This is the end of a desktop robot arm: it holds the gripper, and a rod keeps it level. Sizes count from the wrist axis and the arm's middle plane.

- Wrist shaft: 10 mm. It turns with the part in two bearings whose inner faces lie 21 mm to each side.
- Levelling rod: 6 mm thick, 10 mm wide, with an 18 mm eye on a 6 mm pin, 14.2 mm forward and 53.1 mm up. It lies from 1.5 to 7.5 mm right of the middle. To the rear, it points anywhere from 40° below the horizontal to 65° above.
- Gripper: three M6 bolts from below, 35, 49 and 63 mm forward.
- Load: 40 N at the foremost bolt, so 2.5 N m, and up to 80 N in the rod.
- Lever and gripper face must not shift against each other.
- Yearly need: 300. Dry, indoors.

If lever and gripper face may not shift, they are best one piece, so I mill both from a block of 6061. With the block lying flat, the outline, the 10 mm shaft bore and the 6 mm pin bore come from one set-up. A round cutter can't leave the inside corner between the lever's front and the top of the tool bar sharp, so that corner has a 5 mm radius, which suits an 8 mm cutter and ends 2.8 mm short of the nearest M6 thread.

The tool bar is 27 mm wide and 15 mm high, and reaches 72 mm forward. The load hardly stresses it; the height gives the M6 threads 15 mm of aluminium. The body has the same 27 mm width, which leaves 7.5 mm to each bearing for a spacer.

The lever is split by a slot 16 mm wide, so the pin is held on both sides of the rod. The cheeks are 5.5 mm each, and the rod runs 0.5 mm from the right one. The slot's floor is 20 mm above the axis, which clears the rod at its steepest downward angle.

An M4 set screw, 30° below the horizontal at the rear, locks the fork to the shaft where a key can reach it.

The model, in OpenSCAD:

```openscad
// Wrist fork. Lever and tool bar in one piece; z runs across the arm.

$fn = 96;
eps = 0.01;

function polar(length, angle) = length * [cos(angle), sin(angle)];

LEVER_LENGTH = 55;
FRONT_LEVER_ANGLE = 105;
FRONT_LEVER = polar(LEVER_LENGTH, FRONT_LEVER_ANGLE);
LEAD = 0.4;  // lead-in chamfers
FORE_BEARING = [10, 22, 6, 13.8];  // F6900-2RS
ROD_BEARING = [6, 13, 5, 8.2];  // 686-2RS
PIN_D = ROD_BEARING[0];
FORK_W = 27;
FORK_SLOT = 16;
FORK_SLOT_FLOOR = 20;
FORK_EYE_R = 10;
FORK_BOSS_R = 16;
BAR_TIP = -72;
BAR_TOP = -1;
FORK_FILLET = 5;  // between lever and tool bar, for an 8 mm cutter
BAR_HOLES_X = [for (k = [0:2]) -35 - 14 * k];  // M6
FORK_SET_ANGLE = -30;
AXLE_D = FORE_BEARING[0];

FORK_FRONT = FRONT_LEVER.x - FORK_EYE_R;
half = FORK_W / 2;
bar_h = BAR_TOP + FORK_BOSS_R;

// A bore down from z = 0, with its lead-in.
module seat(d, depth) {
    translate([0, 0, -depth])
        cylinder(d = d, h = depth + eps);
    translate([0, 0, -LEAD])
        cylinder(r1 = d / 2, r2 = d / 2 + LEAD + eps, h = LEAD + eps);
}

module outline() {
    offset(r = -FORK_FILLET) offset(delta = FORK_FILLET) {
        // lever, with its front edge square to the tool bar
        hull() {
            circle(FORK_BOSS_R);
            translate(FRONT_LEVER) circle(FORK_EYE_R);
            translate([FORK_FRONT, -FORK_BOSS_R]) square([-FORK_FRONT, bar_h]);
        }
        // tool bar
        translate([BAR_TIP, -FORK_BOSS_R]) square([-BAR_TIP, bar_h]);
    }
}

difference() {
    linear_extrude(FORK_W, center = true) outline();

    // slot
    translate([-LEVER_LENGTH, FORK_SLOT_FLOOR, -FORK_SLOT / 2])
        cube([2 * LEVER_LENGTH, LEVER_LENGTH, FORK_SLOT]);

    // axle and pin
    translate([0, 0, half]) seat(AXLE_D, FORK_W + eps);
    translate([FRONT_LEVER.x, FRONT_LEVER.y, half]) seat(PIN_D, FORK_W + eps);

    // tool bar holes
    for (x = BAR_HOLES_X)
        translate([x, -FORK_BOSS_R - eps, 0])
            rotate([-90, 0, 0])
                cylinder(d = 6, h = bar_h + 2 * eps);

    // set screw, into the axle bore
    rotate([0, 0, FORK_SET_ANGLE])
        rotate([0, 90, 0])
            translate([0, 0, AXLE_D / 4])
                cylinder(d = 4, h = FORK_BOSS_R - AXLE_D / 4 + eps);
}
```
